This is the back end of a small stepper motor. Distances run rearward from the stator stack's end face.

- Stack corners Ø50 h6 centre the cap.
- Bearing Ø16 × 5 mm, front face at 0.95 mm, free to slide; 29 N sideways. A wave washer behind it works at 1.1 mm height and 15 N.
- The rotor's end is at −0.05 mm. A hard push on the shaft must stop it after 0.6 mm, on a face outside the bearing. Before the push the Ø5 mm shaft ends at 6.7 mm.
- Four M3 × 25 screws on a 31 mm square, heads Ø5.6 × 2.4 mm, tips at −19.7 mm, heads below the surface.
- Coil heads reach 4.43 mm, wires linking them 5.13 mm. Their insulator is an octagonal ring, 25 to 38.2 mm across flats and 3.9 mm high.
- A circuit board leaves one side: 19.4 mm wide, 19.2 to 29.5 mm from the axis, rear face at 3.8 mm. Pin tails 23.8 mm out reach 5.6 mm. Cover them and back the board.
- Frame 42.3 mm square elsewhere; depth to 12 mm.
- 500,000 a year.

Bearing and washer put the pocket's floor at 0.95 + 5 + 1.1 = 7.05 mm. With 1.15 mm of metal behind it the cap is 8.2 mm deep.

I die-cast it in A380 with the screw holes and board opening cored, so only the inside needs turning. The Ø50 register in the lugs, the bearing seat and the hub's end are cut in one chucking to keep them true. The hub ends at 0.55 mm, which gives the rotor its 0.6 mm stop.

The screws' length sets the head seats at 5.3 mm. The head holes would just break into the coil room there, so Ø8 bosses leave 1 mm of metal under them. The heads end 0.5 mm below the back.

A hood reaches 28 mm from the axis over the pin tails. Its outer lip stops 0.2 mm behind the board and backs it when a plug is pushed.

The part in FreeCAD (millimetres):

```python
"""Rear cap."""

import math
import FreeCAD as App
import Part
from FreeCAD import Vector

FRAME = 42.2
HOLE_SQUARE = 31
REAR_T = 8.2
CAP_CORNER_D, CAP_CORNER_R, REAR_EDGE_R = 54, 2, 0.8
REGISTER_D = 50
LUG_H, LUG_GAP, LUG_R = 2.3, 28, 1.2
SHAFT_HOLE_D = 7.2
LEAD_IN = 0.3
STOCK, DRAFT_OUT, DRAFT_IN, CAST_R = 0.4, 1.5, 3, 0.8
CAVITY_AF = 39.3
CAVITY_DIAGONAL = 38.9
REAR_CAVITY = 6.7
HUB_D = 19.6
TIE_HOLE_D, HEAD_HOLE_D, HEAD_DEPTH, BOSS_D, BOSS_Z = 3.4, 6, 2.9, 8, 4.3
NOTCH_W, HOOD_W, HOOD_X, HOOD_LIP, BOARD_PLAY = 20.2, 24, 28, 1.5, 0.2
SHEET, STATOR_SHEETS = 0.35, 48
STACK = SHEET * STATOR_SHEETS
POLES = 8
SHOE_AF = 25
LINER_PLAY = 0.02
LINER_T = 0.83
LINED = LINER_PLAY + LINER_T
COIL_IN = SHOE_AF / 2 + LINED
POLE_PITCH = 360 / POLES
CORE_SHEETS = 22
MAGNET_T = 1.3
END_FLOAT = 0.6  # how far a push on the shaft moves the rotor before it meets the rear hub
SPACER_T = 1
CORE_T = SHEET * CORE_SHEETS
ROTOR_L = 2 * CORE_T + MAGNET_T
ROTOR_INSET = (STACK - ROTOR_L) / 2
REAR_HUB_Z = END_FLOAT - ROTOR_INSET
BEARING_D = 16
BEARING_W = 5
WASHER_H = 1.1
BEARING_Z = SPACER_T - ROTOR_INSET
REAR_FLOOR = BEARING_Z + BEARING_W + WASHER_H
BOARD_T = 1.6
BOARD_Z = 2.2
UP = Vector(0, 0, 1)


def tan(degrees):
    return math.tan(math.radians(degrees))


def four_quarters(arcs):
    """Repeat the arcs (centre, radius, start angle, end angle) of one quarter round the z axis."""
    return [(App.Rotation(UP, turn).multVec(centre), r, start + turn, end + turn)
            for turn in (0, 90, 180, 270) for centre, r, start, end in arcs]


def outline(arcs, inset, z):
    """A closed wire of counterclockwise arcs, with straight lines in the gaps between them."""
    curves = [Part.makeCircle(r - inset, centre + UP * z, UP, start, end) for centre, r, start, end in arcs]
    edges = []
    for curve, following in zip(curves, curves[1:] + curves[:1]):
        edges.append(curve)
        p = curve.valueAt(curve.LastParameter)
        q = following.valueAt(following.FirstParameter)
        if p.distanceToPoint(q) > 1e-6:
            edges.append(Part.makeLine(p, q))
    return Part.Wire(edges)


def drafted(arcs, z, height, draft):
    """A solid on the outline at z that narrows towards z + height."""
    return Part.makeLoft([outline(arcs, 0, z), outline(arcs, abs(height) * tan(draft), z + height)], True, True)


def edges_at(shape, z):
    return [e for e in shape.Edges if abs(e.CenterOfMass.z - z) < 1e-4]


def frame_outline(corner_d, corner_r):
    x = FRAME / 2 - corner_r
    y = math.sqrt((corner_d / 2 - corner_r) ** 2 - x ** 2)
    angle = math.degrees(math.atan2(y, x))
    return four_quarters([
        (Vector(x, y, 0), corner_r, 0, angle),
        (Vector(0, 0, 0), corner_d / 2, angle, 90 - angle),
        (Vector(y, x, 0), corner_r, 90 - angle, 90),
    ])


def tie_holes():
    return [Vector(x, y, 0) for x in (-HOLE_SQUARE / 2, HOLE_SQUARE / 2) for y in (-HOLE_SQUARE / 2, HOLE_SQUARE / 2)]


def turned(*points):
    profile = [Vector(x, 0, z) for x, z in points]
    return Part.Face(Part.makePolygon(profile + profile[:1])).revolve(Vector(0, 0, 0), UP, 360)


def cap_lugs():
    """Four corner lugs, as cast. They reach over the stack and centre the cap on it."""
    lugs = drafted(frame_outline(CAP_CORNER_D, CAP_CORNER_R), -STOCK, STOCK - LUG_H, DRAFT_IN)
    lugs = lugs.cut(cone(REGISTER_D - 1.5 * STOCK, LUG_H, DRAFT_IN).translated(Vector(0, 0, -LUG_H)))
    points = [(LUG_GAP / 2 - LUG_H * tan(DRAFT_IN), 0), (LUG_GAP / 2, -LUG_H), (FRAME, -LUG_H), (FRAME, 0)]
    profile = [Vector(x, -FRAME, z) for x, z in points]
    side = Part.Face(Part.makePolygon(profile + profile[:1])).extrude(Vector(0, 2 * FRAME, 0))
    side = side.makeFillet(LUG_R, [e for e in side.Edges if abs(e.CenterOfMass.x - LUG_GAP / 2) < 1e-4])
    sides = Part.makeCompound([side, side.mirror(Vector(0, 0, 0), Vector(1, 0, 0))])
    return lugs.common(sides).common(sides.rotated(Vector(0, 0, 0), UP, 90))


def cone(d, height, draft):
    """A drafted boss or core pin, d across at z = 0."""
    return Part.makeCone(d / 2, d / 2 - height * tan(draft), height)


def cap_hollow(depth, hub, floor, top):
    """What the core leaves open: the room for the coils round the hub, the bearing pocket and the shaft hole."""
    r = 2 * CAST_R
    x = CAVITY_AF / 2 - r
    y = (CAVITY_DIAGONAL / 2 - r - x * math.cos(math.radians(POLE_PITCH))) / math.sin(math.radians(POLE_PITCH))
    mouth = four_quarters([(Vector(x, y, 0), r, 0, POLE_PITCH), (Vector(y, x, 0), r, POLE_PITCH, 90)])
    hollow = drafted(mouth, -STOCK, depth + STOCK, DRAFT_IN)
    hollow = hollow.cut(cone(HUB_D, top, -DRAFT_IN).translated(Vector(0, 0, hub - STOCK)))
    hollow = hollow.makeFillet(CAST_R, edges_at(hollow, depth))
    pocket = cone(BEARING_D - STOCK, floor, DRAFT_IN)
    pocket = pocket.makeFillet(CAST_R, edges_at(pocket, floor)).translated(Vector(0, 0, -STOCK))
    hollow = hollow.fuse(pocket).removeSplitter()
    return hollow.fuse(cone(SHAFT_HOLE_D + 2 * top * tan(DRAFT_IN), top, DRAFT_IN)).removeSplitter()


def cap_seats(hub, floor):
    """Turned in one chucking: the register in the lugs, the seat on the stack, the hub's end and the 625 bearing seat."""
    register, seat, clear = REGISTER_D / 2, BEARING_D / 2, HUB_D / 2 + 1
    return turned((0, -LUG_H), (register + LEAD_IN, -LUG_H), (register, LEAD_IN - LUG_H), (register, 0), (clear, 0), (clear, hub),
                  (seat + LEAD_IN, hub), (seat, hub + LEAD_IN), (seat, floor), (0, floor))


def rear_cap_outside():
    cap = drafted(frame_outline(CAP_CORNER_D, CAP_CORNER_R), -STOCK, REAR_T + STOCK, DRAFT_OUT)
    # hood over the socket's pins
    r = 2 * CAST_R
    y = HOOD_W / 2 - r
    hood = [
        (Vector(-r, y, 0), r, 0, 90),
        (Vector(r - HOOD_X, y, 0), r, 90, 180),
        (Vector(r - HOOD_X, -y, 0), r, 180, 270),
        (Vector(-r, -y, 0), r, 270, 360),
    ]
    cap = cap.fuse(drafted(hood, -STOCK, REAR_T + STOCK, DRAFT_IN)).removeSplitter()
    return cap.makeFillet(REAR_EDGE_R, edges_at(cap, REAR_T))


def rear_cap_casting():
    cap = rear_cap_outside().fuse(cap_lugs()).removeSplitter()
    cap = cap.cut(cap_hollow(REAR_CAVITY, REAR_HUB_Z, REAR_FLOOR, REAR_T))
    for reach, depth in ((HOOD_X - HOOD_LIP, REAR_CAVITY), (HOOD_X + HOOD_LIP, BOARD_Z + BOARD_T + BOARD_PLAY)):  # room for the pins; the lip that backs the board
        sections = []
        for z, inset in ((-STOCK, 0), (depth, (depth + STOCK) * tan(DRAFT_IN))):
            x1, x2, y = inset - reach, -COIL_IN - inset, NOTCH_W / 2 - inset
            sections.append(Part.makePolygon([Vector(x1, -y, z), Vector(x2, -y, z), Vector(x2, y, z), Vector(x1, y, z), Vector(x1, -y, z)]))
        notch = Part.makeLoft(sections, True, True)
        if depth == REAR_CAVITY:
            notch = notch.makeFillet(CAST_R, edges_at(notch, depth))
        cap = cap.cut(notch).removeSplitter()
    # under the screw heads
    boss = cone(BOSS_D, HEAD_DEPTH, -DRAFT_IN)
    boss = boss.makeFillet(CAST_R, edges_at(boss, 0))
    cap = cap.multiFuse([boss.translated(p + UP * BOSS_Z) for p in tie_holes()]).removeSplitter()
    head_hole = cone(HEAD_HOLE_D, HEAD_DEPTH, -DRAFT_IN)
    tie_hole = cone(TIE_HOLE_D, REAR_T, -DRAFT_OUT)
    for p in tie_holes():
        cap = cap.cut(head_hole.translated(p + UP * (REAR_T - HEAD_DEPTH)))
        cap = cap.cut(tie_hole.translated(p - UP * STOCK))
    return cap


cap = rear_cap_casting().cut(cap_seats(REAR_HUB_Z, REAR_FLOOR))

result = cap.removeSplitter()
Part.show(result)
```
